To set the backlash between a pinion and its rack, a gearbox on a sliding plate has to be nudged sideways in fine steps, then kept from creeping back. Design the small part that does this; 200 a year.

Take the axis of its M6 screw as datum. The screw is 25 mm long and goes down into the carriage, which has 12 mm of thread. The sliding plate is 10 mm thick, lies on the same surface, and its straight edge stands 9 mm from the axis in mid-position. It must move 1 mm either way. The fitter works from above with an ordinary spanner, then tightens the screw. Tooth forces push the plate back with up to 1.3 kN. A sheet bracket leaves 13 mm free on each side of the axis, along the plate's edge.

A round cam with its hole off centre does both jobs: turning it moves the plate, and clamping it makes it a fixed stop.

The cam is 18 mm in diameter and 10 mm high, the full thickness of the plate's edge. Its 6.2 mm bore lies 1 mm off centre, which gives the 1 mm each way. Near mid-position one degree of turn moves the plate only 0.017 mm, fine enough for backlash.

On top stands a hexagon, 13 mm across flats and 5 mm high, so a spanner works above the plate. It is centred on the bore, not on the cam, so the spanner turns about the screw. The M6 head sits on it, and 10 mm of the screw reaches into the carriage.

It is turned from C45, with the bore and hexagon cut on the offset axis, and blackened. The lower edge has a 0.5 mm chamfer.

The model, in OpenSCAD:

```openscad
// Eccentric. The origin is the middle of the cam's underside; the screw's axis, the brief's datum, stands at y = 1.

$fn = 96;

slide_t = 10;
slide_edge = 0.5;

// pushes the plate toward the rack, and stays as its stop
eccentric_d = 18;
eccentric_throw = 1;
eccentric_hex = 13;  // across flats
eccentric_h = 15;
eccentric_bore = 6.2;

eps = 0.01;

module cam() {
    r = eccentric_d / 2;
    rotate_extrude()
        polygon([
            [0, 0],
            [r - slide_edge, 0],
            [r, slide_edge],
            [r, slide_t],
            [0, slide_t]
        ]);
}

module hex_head() {
    translate([0, eccentric_throw, slide_t - eps])
        cylinder(r = eccentric_hex / 2 / cos(30), h = eccentric_h - slide_t + eps, $fn = 6);
}

module eccentric() {
    difference() {
        union() {
            cam();
            hex_head();
        }
        translate([0, eccentric_throw, -eps])
            cylinder(d = eccentric_bore, h = eccentric_h + 2 * eps);
    }
}

eccentric();
```
